Behind a rotating medical gantry, a curved trough guides the cable chain. Two upright steel plates carry the trough, and they need feet on the concrete slab.

- Two feet per machine, 800 a year.
- The uprights are 10 mm thick and parallel. Measured from the trough's centreline, each occupies 85 to 95 mm, one on either side.
- Their bottom edges are 10 mm above the slab and run across the foot.
- The trough overhead reaches 104 mm to each side of the centreline. The slab is drilled from above once the stand is in position.
- Trough, uprights and chain weigh about 80 kg, so about 400 N rests on each foot. The rolling chain also nudges the stand sideways.
- Dry, indoor, out of sight.

The load is small. The real question is how to reach the slab with a drill while the trough hangs overhead.

A flat plate of mild steel, 10 mm thick, fills the height under the uprights. It is laser-cut with its holes in one step and painted with primer.

I make it 320 mm long, so that it runs out past the trough on both sides. Its two 14 mm holes, for M12 anchors, lie 135 mm from the centreline. That is 31 mm outside the trough's edge, so drill and socket come straight down. It leaves 18 mm of metal between hole and plate end.

The width of 80 mm gives each upright an 80 mm weld on either face, ample for 400 N and the chain's nudges. The corners are rounded to 5 mm.

The model, in build123d:

```python
"""Trough foot."""

import functools
from collections import defaultdict
from build123d import *

REEL_W = 200
CRADLE_T = 10
HOLES = defaultdict(dict)  # holes drilled, reamed or tapped after cutting; the foot has none, and its two anchor holes are in bores


def turned(*profile):
    """A solid of revolution about z from (radius, z) points."""
    with BuildPart() as part:
        with BuildSketch(Plane.XZ):
            with BuildLine():
                Polyline(*profile, close=True)
            make_face()
        revolve(axis=Axis.Z)
    return part.part


@functools.cache
def hole_form(d, depth, tap, tap_depth, countersink):
    mouth, air = (tap or d) / 2, 0.01
    wall = [(0, -air), *([(countersink / 2 + air, -air), (mouth, countersink / 2 - mouth)] if countersink else [(mouth, -air)])]
    if tap and tap_depth < depth:
        return turned(*wall, (mouth, tap_depth), (d / 2, tap_depth), (d / 2, depth), (0, depth + 0.3 * d))
    return turned(*wall, (mouth, depth), (0, depth))


def drill_holes(piece):
    """Cuts the piece's hole series out of the part that is being built."""
    forms = [Plane(h["at"], z_dir=h["along"]) * hole_form(h["d"], h["depth"], h["tap"], h["tap_depth"], h["countersink"]) for h in HOLES[piece].values()]
    if forms:
        add(forms, mode=Mode.SUBTRACT)


def both(half):
    return -half, half


piece = "Trough foot"
width = 80
height = REEL_W + 120
thick = CRADLE_T
corner = 5
windows = ()
bores = [(0, y, 14) for y in both(REEL_W / 2 + 35)]

with BuildPart() as part:
    with BuildSketch():
        RectangleRounded(width, height, corner) if corner else Rectangle(width, height)
        for x, y, w, h in windows:
            with Locations((x, y)):
                RectangleRounded(w, h, min(w, h) / 8, mode=Mode.SUBTRACT)
        for x, y, d in bores:
            with Locations((x, y)):
                Circle(d / 2, mode=Mode.SUBTRACT)
    extrude(amount=thick)
    drill_holes(piece)

result = part.part
```
